This door closes the electronics bay of a cabinet that stands among welding spatter and grinding dust. From the cabinet's lower left front corner, its opening is bounded by a fixed panel at 110 mm, hinge barrels at 513 mm, a lower door at 373 mm and the roof at 948 mm. The barrels are welded to the door's right edge.

A soft seal 8 mm wide sticks inside the door and presses on the frame, starting 4 mm in from the door's edge with 10 mm corners. The front may stand 20 mm off the frame. A quarter-turn lock needs a 22 mm hole. Its tongue reaches 55 mm to the left and must catch at least 5 mm behind a post whose right edge is at 140 mm. 200 doors a year.

The seal pushes all round while hinges and lock hold at only a few places, so the door must not bow. A flat sheet would. I fold a pan from 2 mm DC01 with four returns 18 mm deep; it weighs about 4 kg. The flat blank is cut by laser with the lock's hole in it.

It runs from 113 to 513 mm and from 379 to 945 mm, so 400 x 566 mm. That leaves 3 mm to the fixed panel and the roof and 6 mm to the lower door, and the right edge meets the hinge barrels.

The returns stop short at the corners and leave 5 mm squares open, which spares welding and grinding them. The seal's rounded corner passes about 7 mm in from each edge, inside the opening, so dust stays out.

The 22.3 mm lock hole is at 187 mm across. The tongue then reaches 132 mm and catches 8 mm behind the post.

CAD program (CadQuery, mm):

```python
"""Upper door."""

import cadquery as cq

SHEET_T = 2
CABINET = (530, 499, 950)
DOOR_DEEP = 18
SPLIT_Z = 376
PANEL_W = 110
LOCKS = ((187, 648), (59, 180))


def bend_radius(t):
    return t if t < 6 else 1.5 * t


def folded(width, length, t):
    """Sheet with a return down each side, centred on the origin and drawn out along y, its face on z = 0."""
    base = cq.Workplane("XY", origin=(0, 0, -DOOR_DEEP))
    outer = (
        base.box(width, length, DOOR_DEEP, centered=(True, True, False))
        .edges("|Y and >Z")
        .fillet(bend_radius(t) + t)
    )
    inner = (
        base.box(width - 2 * t, length, DOOR_DEEP - t, centered=(True, True, False))
        .edges("|Y and >Z")
        .fillet(bend_radius(t))
    )
    return outer.cut(inner)


def pan(x0, x1, z0, z1, holes):
    """A door or panel with four returns; x and y as on the cabinet's front, its face on z = 0."""
    gap = SHEET_T + bend_radius(SHEET_T) + 1
    width, height = x1 - x0, z1 - z0
    sides = folded(width, height - 2 * gap, SHEET_T)
    ends = folded(height, width - 2 * gap, SHEET_T).rotate((0, 0, 0), (0, 0, 1), 90)
    door = sides.union(ends).translate(((x0 + x1) / 2, (z0 + z1) / 2, 0))
    drills = (
        cq.Workplane("XY", origin=(0, 0, 1))
        .pushPoints(holes)
        .circle(22.3 / 2)
        .extrude(-SHEET_T - 2)
    )
    return door.cut(drills)


HINGE_D = 12
DOOR_TOP = CABINET[2] - 5
DOOR_RIGHT = CABINET[0] - 5 - HINGE_D

result = pan(PANEL_W + 3, DOOR_RIGHT, SPLIT_Z + 3, DOOR_TOP, LOCKS[:1])
```
